Please design the tab that holds a clear cover panel to the weight tower. There are eight on each machine, so 2,400 a year.

Measure x from the tower's middle along its length, and d outward from its middle plane. The tab is fixed to the inner face of a steel upright, at x = 325, which is flat out to d = 50. The panel's edge is a 4 mm sheet at 45 degrees. Its inner surface passes through x = 325, d = 45.3 and leans toward the tower's middle as it goes outward. An M5 × 12 screw with a 1.2 mm washer passes through it square to the sheet, and must find its thread at x = 306.6, d = 63.7.

Nobody can reach behind the panel once it is on. Someone leaning on it may put 250 N on one tab. Indoor use, with sweat and disinfectant.

Since the back can't be reached, the thread has to be in the tab itself. I make it from 5 mm S235: laser cut, bent once, then drilled and tapped M5. Five millimetres gives six full threads, and the screw reaches right through.

One 45 degree bend turns the foot on the upright into a seat for the panel. The inside radius is 5 mm, equal to the thickness. The foot is 34 mm long and ends at d = 11, so it lies wholly on the upright's flat and can be welded round. The seat is 38 mm long, with its hole 26 mm from the corner, clear of the bend and 12 mm from the end.

At 30 mm wide, 250 N × 26 mm bends it to 52 MPa, well under the yield of 235. It is powder coated with the tower, with the tapped hole plugged, since the coat would choke an M5 thread.

The model, in CadQuery:

```python
"""Shroud tab. The origin is the corner between foot and seat, at x = 325, d = 45.3 from the tower's middle; y runs along d, and z along the upright."""

import math
import cadquery as cq


def polar(r, angle):
    return cq.Vector(r * math.cos(math.radians(angle)), r * math.sin(math.radians(angle)), 0)


TAB_T = 5
TAB_W = 30
TAB_FOOT = 34
TAB_LEG = 38
TAB_HOLE = 26
TAB_BORE = 5

# The outer face runs through the origin; the strip bends to the left.
outer_end = polar(TAB_LEG, 135)
inner_end = outer_end + polar(-TAB_T, 45)
inner_corner = (-TAB_T, -TAB_T * math.tan(math.radians(22.5)))

tab = (
    cq.Workplane("XY")
    .polyline([
        (0, -TAB_FOOT),
        (0, 0),
        (outer_end.x, outer_end.y),
        (inner_end.x, inner_end.y),
        inner_corner,
        (-TAB_T, -TAB_FOOT),
    ])
    .close()
    .extrude(TAB_W / 2, both=True)
)
tab = tab.edges("|Z").edges(cq.selectors.NearestToPointSelector((0, 0, 0))).fillet(2 * TAB_T)
tab = tab.edges("|Z").edges(cq.selectors.NearestToPointSelector((*inner_corner, 0))).fillet(TAB_T)

# Tapped through the leg
bore = (
    cq.Workplane(cq.Plane(origin=polar(TAB_HOLE, 135), xDir=(0, 0, 1), normal=polar(-1, 45)))
    .circle(TAB_BORE / 2)
    .extrude(TAB_T)
)

result = tab.cut(bore)
```
